An operator starts, stops and resets a machine at this plate, which carries an emergency stop for a 22 mm hole, with a guard 80 mm in diameter, and three lit buttons with a 19 mm thread and a 26 mm rim. It lies on a door panel over a window 280 mm wide and 64 mm high; from the window's centre, M3 threads stand at x = ±151, y = ±35. The nuts and contacts behind the plate must pass through the window, and the stop may be struck with 100 N. There is room for a plate up to 400 × 120 mm; 12 are needed a year.

The stop's guard sets the height: 84 mm covers its 80 mm and the screws at ±35. With a width of 316 mm the plate overlaps the window by 18 mm at the sides and 10 mm above and below, so the door panel takes the blows.

A 100 N strike spans the 64 mm window with 1.6 N m. A strip 64 mm wide, less the 22.3 mm hole, has 42 × 1.9²/6 = 25 mm³, so 1.9 mm aluminium sees about 64 MPa. That is well within 5052-H32.

The stop sits apart at x = -108. The buttons follow at 2, 58 and 114, so 57 mm separates guard and first rim, and a hand going for the stop does not catch a button. The 56 mm pitch leaves 30 mm between rims. All holes are laser-cut. The front rim is broken on the mill because hands touch it, and the plate is anodised.

The part in CadQuery (millimetres):

```python
"""Button plate."""

import cadquery as cq

SIDES = (-1, 1)
CLEAR = {3: 3.4, 4: 4.5, 5: 5.5, 6: 6.6, 8: 9, 12: 13}
STIFF = 1.9
BUTTON_PLATE = (316, 84)
STOP_X = -108
BUTTON_X = (2, 58, 114)
STOP_HOLE = 22.3
BUTTON_HOLE = 19.2


def corners(a, b):
    return [(p * a, q * b) for p in SIDES for q in SIDES]


def button_plate_screws():
    return corners(BUTTON_PLATE[0] / 2 - 7, BUTTON_PLATE[1] / 2 - 7)


plate = (
    cq.Workplane("XY")
    .rect(*BUTTON_PLATE)
    .extrude(STIFF)
    .edges("|Z")
    .fillet(3)
)
holes = (
    cq.Workplane("XY")
    .pushPoints(button_plate_screws())
    .circle(CLEAR[3] / 2)
    .extrude(STIFF)
    .pushPoints([(STOP_X, 0)])
    .circle(STOP_HOLE / 2)
    .extrude(STIFF)
    .pushPoints([(x, 6) for x in BUTTON_X])
    .circle(BUTTON_HOLE / 2)
    .extrude(STIFF)
)

result = plate.cut(holes)
```
